Design the core piece that carries one ring of magnets in a servo rotor. Six of them fill 225 mm of a 48.00 mm shaft seat. Each takes six ferrite arcs, 54° wide, 41.5 mm inner radius and 37.4 mm long, and must locate them sideways. The core is also their magnetic return path.

One straight key, 8 mm wide with its top 25 mm from the axis, runs under all six. Relative to the key, the gaps between magnets must stand at ±0.83°, ±2.5° and ±4.17°, one angle for each ring. I want a single part number for all six places. Peak torque is 80 Nm for the whole rotor, at 3,000 rpm and 100 °C. The key may clock, but not carry. Yearly need: 18,000.

One part has to give six angles. I put three keyways in the bore, 0.83°, 2.5° and 4.17° off the line of a rib. Turned over, the same disc gives the negative angles.

Such a profile is constant through its thickness, which suits pressing from iron powder, and 18,000 a year carry the tool. The disc is 37.5 mm thick, a sixth of the core. Six ribs, 4.1 mm wide and 2 mm high, stand in the 4.3 mm gaps between the magnets. The 82.9 mm outside leaves 0.05 mm for glue.

The bore is sized after sintering to 47.96 mm. At some 30 MPa of grip and 0.1 friction it holds 0.1 x 30 x π x 48 x 37.5 x 24 N·mm, about 400 Nm, or over 300 Nm less the keyways, against 13 Nm for each disc. The keyways have 0.1 mm side play and 0.3 mm over the key, so the key stays unloaded. Six 7 mm holes run through.

CAD program (build123d, mm):

```python
"""Rotor disc."""

from build123d import *

EDGE = 0.5  # lead-in chamfers
STACK_L = 225
SLOTS = 36
CORE_SEAT_D = 48
DISCS, DISC_D, DISC_BORE, DISC_HOLE_D, DISC_HOLE_PCD, DISC_LAND = 6, 82.9, 47.96, 7, 66, 0.3
DISC_T = STACK_L / DISCS
POLE_RIB_W, POLE_RIB_H = 4.1, 2  # the magnets lie between these
KEY_W = 8
KEY_H = 5
KEY_SUNK = 4
KEY_PLAY = (0.1, 0.3)
KEY_FLOOR_R = CORE_SEAT_D / 2 - KEY_SUNK
KEY_ANGLE = 90
POLES = 6
SKEW = 360 / SLOTS / DISCS
KEYWAY_TURNS = [120 * k + (k + 0.5) * SKEW for k in range(DISCS // 2)]  # three keyways, each used both ways up, give the six steps of skew


def outline(points, plane=Plane.XY):
    """A closed outline; a third number rounds that corner."""
    with BuildSketch(plane) as sketch:
        Polygon(*[p[:2] for p in points], align=None)
        for x, y, radius in (p for p in points if len(p) == 3):
            fillet(sketch.vertices().sort_by_distance((x, y, 0))[0], radius)
    return sketch.sketch


def revolved(points, mode=Mode.ADD):
    revolve(outline(points, Plane.XZ), Axis.Z, mode=mode)


def bore_out(contour):
    """Takes away what lies between a contour and the axis."""
    ends = [(0, z) for r, z in (contour[-1], contour[0]) if r]
    revolved([*contour, *ends], Mode.SUBTRACT)


def disc_section(bore):
    with BuildSketch() as section:
        Circle(DISC_D / 2)
        with PolarLocations(DISC_D / 2, POLES, 180 / POLES):
            RectangleRounded(2 * POLE_RIB_H, POLE_RIB_W, 0.5)
        Circle(bore / 2, mode=Mode.SUBTRACT)
        with Locations(*[Rot(0, 0, KEY_ANGLE + turn) for turn in KEYWAY_TURNS]), Locations((KEY_FLOOR_R, 0)):
            RectangleRounded(2 * (KEY_H + KEY_PLAY[1]), KEY_W + KEY_PLAY[0], 0.4, mode=Mode.SUBTRACT)
        with PolarLocations(DISC_HOLE_PCD / 2, POLES):
            Circle(DISC_HOLE_D / 2, mode=Mode.SUBTRACT)
    return section.sketch


bore = DISC_BORE

r = DISC_BORE / 2 + DISC_LAND
with BuildPart() as disc:
    extrude(disc_section(bore), DISC_T / 2, both=True)
    for side in (1, -1):
        bore_out([(r + EDGE, side * DISC_T / 2), (r, side * (DISC_T / 2 - EDGE))])

result = disc.part
```
